Please design the housing that carries one wheel axle of a small tracked robot on its hull wall. We need 600 a year, all alike.

Measure outwards along the axle from the wall's outer face.
- Wall: 8 mm thick, with a 54.3 mm hole. On some axles the hole is a slot that lets the housing slide 5 mm each way horizontally.
- Wall threads: four M6, 22 mm to each side of the axle and 31 mm above and below.
- Bearings: 20 × 47 × 14 from -8 to 6, and 20 × 42 × 12 from 28 to 40. Their inner rings are clamped on a spacer 22 mm long.
- Seal: 28 × 42 × 7, from 42 to 49.
- On the front axles a jack screw pushes horizontally with 400 N, 6.5 mm out from the wall. Its end stands 47 mm from the axle in mid-travel.
- Room: from -12 to 50.

The outer bearing passes up to 3 kN. Expect mud and water.

The housing has to hold two bearings in line and still slide on the wall. I turn it from 6061 in two set-ups, mill the slots and anodise it.

A 54 mm spigot fills the wall's hole. The flange is 94 mm across, so its rim meets the jack screw, and 10 mm thick, so the screw pushes on solid metal. Its four slots are 16.6 × 6.6 mm, which gives an M6 screw the 5 mm of travel each way.

The inner bearing sits tight in its 47 mm bore. The outer one slides in a 42 mm bore, which runs on to take the seal. The shoulders stand 21.6 mm apart against the 22 mm spacer, so the outer ring stays 0.4 mm off its shoulder and no clamping load passes through the balls.

The neck is 49 mm across. At its root 3 kN × 20 mm over 7,370 mm³ makes 8 MPa, so the 3.5 mm wall round the outer bearing is ample.

The model, in FreeCAD:

```python
"""Axle housing."""

import FreeCAD as App
import Part
from FreeCAD import Vector

CLEAR = {2.5: 2.9, 3: 3.4, 4: 4.5, 5: 5.5, 6: 6.6, 8: 9}  # ISO 273 medium
H7 = 0.012
M7 = -0.012


def grid(us, vs):
    return [(u, v) for u in us for v in vs]


def both(v):
    return (-v, v)


def seated(d, section, over):
    """The half section with its bearing seats of that diameter brought to their fit."""
    return [(r + over / 2 * (r == d / 2), z) for r, z in section]


HOUSING = seated(42, seated(47, [(23.9, -8), (26.5, -8), (27, -7.5), (27, 0), (47, 0), (47, 9.5), (46.5, 10), (26.5, 10), (26.5, 12), (24.5, 14), (24.5, 48), (23.5, 49), (21.4, 49), (21, 48.6), (21, 27.6), (19, 27.6), (19, 6), (23.5, 6), (23.5, -7.6)], M7), H7)
HOUSING_FLANGE = 10
HOUSING_SCREWS = grid(both(22), both(31))
TAKE_UP = 5


def half_section(corners):
    points = [Vector(r, 0, z) for r, z in corners]
    return Part.Face(Part.makePolygon(points + points[:1]))


def slot(x, y, length, width, depth):
    """A slot along x, centred on (x, y), from z = 0 up."""
    r = width / 2
    x0, x1 = x - length / 2 + r, x + length / 2 - r
    a, b = Vector(x0, y - r, 0), Vector(x1, y - r, 0)
    c, d = Vector(x1, y + r, 0), Vector(x0, y + r, 0)
    wire = Part.Wire([
        Part.LineSegment(a, b).toShape(),
        Part.Arc(b, Vector(x1 + r, y, 0), c).toShape(),
        Part.LineSegment(c, d).toShape(),
        Part.Arc(d, Vector(x0 - r, y, 0), a).toShape(),
    ])
    return Part.Face(wire).extrude(Vector(0, 0, depth))


housing = half_section(HOUSING).revolve(Vector(0, 0, 0), Vector(0, 0, 1), 360)
for x, y in HOUSING_SCREWS:
    housing = housing.cut(slot(x, y, CLEAR[6] + 2 * TAKE_UP, CLEAR[6], HOUSING_FLANGE))

result = housing
Part.show(result)
```
